Design the turning output of a strain wave reducer. It takes torque from a thin steel cup, carries the driven link and is the inner race of the output bearing. Datum: the cup's seat, with the link at negative heights.

- Cup boss: 20 H6 bore, 3 thick, 44 across, under a loose plate 3 thick. Eight M6 screws on a 34 circle enter 8; four 4 m6 dowels on a 27 circle enter 6. Cup within 0.01 of centre.
- Crossed rollers 5 x 4.8 on a 62 circle at -4.5, up to 780 N each.
- Outer race, 63 bore.
- Seal lip, 60 bore, at -11.
- Link face at -16: 20 mm spigot 8 long, eight M8 screws on a 42 circle.
- 289 Nm torque, 120 Nm tilt.
- Grease must not pass through the middle.

Raceway, seal track and cup pilot must run true to each other, so they belong on one piece, ground together. I choose 100Cr6, turned from bar and tapped from both faces. Only the raceway and the seal track are induction hardened, which leaves the threads tough.

The middle stays solid between the link's bore, 9 deep, and the cup's pilot. No plug or extra seal is needed. The pilot is 19.995 across for a bore of 20, and 5.5 high, so it centres the cup and reaches into the plate above. One of 19.99 for every cup would be too loose: an H6 bore may measure 20.013, which lets the cup shift by 0.0115, and the pilot itself may lie 0.005 off the ring's axis. Together that is 0.0165 off centre, 0.0065 over the limit, and even 19.999 would leave 0.012. So each pilot is ground to suit its own cup, 0.002 to 0.008 under the measured bore, and the two are marked and kept together; play then shifts the cup by 0.004 at most, and with the pilot's 0.005 it stays within 0.009.

M6 and M8 threads enter from opposite faces and overlap in depth. Turning one pattern by 22.5° leaves about 1.4 mm between them. The dowel holes are 0.02 under the pin size, for a press.

The rim is 61 across and the seal track 60, with a 30° lead-in, 2 a side, so the lip slides on unharmed.

The model, in CadQuery:

```python
"""Output ring. The bearing's inner ring, closed in the middle; the cup's pilot is ground with the raceways.

The cup's seat, the brief's datum, lies at z = -30.5 here; the link is toward -Z.
"""

from math import radians, sqrt, tan
import cadquery as cq

EDGE = 0.3  # broken edges and small lead-ins
LEAD_IN = 0.5
BLEND_R = 0.4  # in turned and ground corners
PILOT_PLAY = 0.005  # off the diameter of the cup's pilot: each is ground 0.002 to 0.008 under its own cup's measured bore
HOUSING_Z = -28
HALF_T = 7
RACE_Z = HOUSING_Z - HALF_T
SEAL_BOSS_Z = -46
ROLLER_PCD = 62
ROLLER_D = 5
VEE = ROLLER_D / sqrt(2)  # from the roller circle to the root of each 90 degree V
RELIEF_W = 1.1  # wheel relief at the root of each V
RELIEF_DEPTH = 0.3
SEAL_BORE = 60
TRACK_ENTRY = (2, 30)  # DIN 3760 lead-in for the lip: a side, degrees
TRACK_BLEND_R = 2
HUB_END_Z = 6.5
BOSS_T = 3
BOSS_Z = HUB_END_Z - 37
FLOOR_Z = BOSS_Z + BOSS_T
BOSS_BORE = 20  # H6, on the output ring's pilot
CUP_PCD = 34
CUP_SCREWS = 8
CUP_SCREW_ANGLE = 180 / CUP_SCREWS  # halfway between the output's threads
CUP_THREAD = 6
CUP_TAP = (11.5, 13)  # the screws enter 8
DOWELS = 4
DOWEL_PCD = 27
DOWEL_D = 4
DOWEL_DRILL = DOWEL_D - 0.2
DOWEL_PRESS = 0.02  # in the output ring
DOWEL_SUNK = 6
CLAMP_T = 3
OUTPUT_Z = SEAL_BOSS_Z - 0.5
OUTPUT_D = ROLLER_PCD - 1
OUTPUT_STEP_Z = RACE_Z - 4.5
TRACK_Z = OUTPUT_Z + TRACK_ENTRY[0] / tan(radians(TRACK_ENTRY[1]))  # where the seal's track begins
CUP_PILOT_Z = FLOOR_Z + CLAMP_T - LEAD_IN  # the end of the pilot for cup and clamp plate
CENTRE_BORE = 20  # H7, centres the driven link
CENTRE_BORE_Z = OUTPUT_Z + 9  # its floor
CENTRE_DRILL = 18
CENTRE_RELIEF_W = 2
OUTPUT_PCD = 42
OUTPUT_HOLES = 8
OUTPUT_THREAD = 8
OUTPUT_TAP = (10, 12.2)
TAP_DRILL = {3: 2.5, 5: 4.2, 6: 5, 8: 6.8}
DRILL_POINT = 118


def corner(r, z):
    """Picks the round edge of this radius and height."""
    return lambda e: e.geomType() == "CIRCLE" and abs(e.radius() - r) < 1e-3 and abs(e.Center().z - z) < 1e-3


def blind_hole(d, drill_d, depths, face_z, way):
    """The room of a tapped or reamed hole, with the drilled length and the drill's point under it."""
    full, drilled = depths
    point = drill_d / 2 / tan(radians(DRILL_POINT / 2))
    section = [(0, 0), (d / 2, 0), (d / 2, full), (drill_d / 2, full), (drill_d / 2, drilled), (0, drilled + point)]
    return (
        cq.Workplane("XZ")
        .polyline([(r, face_z + way * depth) for r, depth in section[::way]])
        .close()
        .revolve(360, (0, 0), (0, 1))
    )


def around(hole, pcd, count, start=0):
    """The hole's room, repeated on a pitch circle."""
    return cq.Workplane("XY").polarArray(pcd / 2, start, 360, count).eachpoint(lambda loc: hole.val().moved(loc))


def inner_raceway(way):
    """One flank of the inner V, from the rim to the floor of the relief."""
    root_r = ROLLER_PCD / 2 - VEE
    return [(OUTPUT_D / 2, RACE_Z + way * (OUTPUT_D / 2 - root_r)), (root_r + RELIEF_W / 2, RACE_Z + way * RELIEF_W / 2),
            (root_r - RELIEF_DEPTH, RACE_Z + way * RELIEF_W / 2)]


def seal_track():
    """From the output face up the lip's lead-in and along its track."""
    return [(SEAL_BORE / 2 - TRACK_ENTRY[0], OUTPUT_Z), (SEAL_BORE / 2, TRACK_Z), (SEAL_BORE / 2, OUTPUT_STEP_Z - LEAD_IN)]


pilot_r = (BOSS_BORE - PILOT_PLAY) / 2
link_thread = blind_hole(OUTPUT_THREAD, TAP_DRILL[OUTPUT_THREAD], OUTPUT_TAP, OUTPUT_Z, 1)
cup_thread = blind_hole(CUP_THREAD, TAP_DRILL[CUP_THREAD], CUP_TAP, BOSS_Z, -1)
dowel_hole = blind_hole(DOWEL_D - DOWEL_PRESS, DOWEL_DRILL, (DOWEL_SUNK, DOWEL_SUNK + 1), BOSS_Z, -1)
point = CENTRE_DRILL / 2 / tan(radians(DRILL_POINT / 2))
section = [
    (CENTRE_BORE / 2, OUTPUT_Z), *seal_track(), (OUTPUT_D / 2, OUTPUT_STEP_Z), *inner_raceway(-1), *inner_raceway(1)[::-1],
    (OUTPUT_D / 2, BOSS_Z), (pilot_r, BOSS_Z), (pilot_r, CUP_PILOT_Z), (0, CUP_PILOT_Z),
    (0, CENTRE_BORE_Z + point), (CENTRE_DRILL / 2, CENTRE_BORE_Z), (CENTRE_BORE / 2 + RELIEF_DEPTH, CENTRE_BORE_Z),
    (CENTRE_BORE / 2 + RELIEF_DEPTH, CENTRE_BORE_Z - CENTRE_RELIEF_W), (CENTRE_BORE / 2, CENTRE_BORE_Z - CENTRE_RELIEF_W),
]
ring = cq.Workplane("XZ").polyline(section).close().revolve(360, (0, 0), (0, 1))
ring = ring.edges().filter(corner(CENTRE_BORE / 2, OUTPUT_Z)).chamfer(LEAD_IN)
ring = ring.edges().filter(corner(pilot_r, CUP_PILOT_Z)).chamfer(LEAD_IN)
ring = ring.edges().filter(corner(OUTPUT_D / 2, BOSS_Z)).chamfer(EDGE)
ring = ring.edges().filter(corner(SEAL_BORE / 2, TRACK_Z)).fillet(TRACK_BLEND_R)
ring = ring.edges().filter(corner(pilot_r, BOSS_Z)).fillet(BLEND_R)
ring = (
    ring.cut(around(link_thread, OUTPUT_PCD, OUTPUT_HOLES))
    .cut(around(cup_thread, CUP_PCD, CUP_SCREWS, CUP_SCREW_ANGLE))
    .cut(around(dowel_hole, DOWEL_PCD, DOWELS))
)

result = ring
```
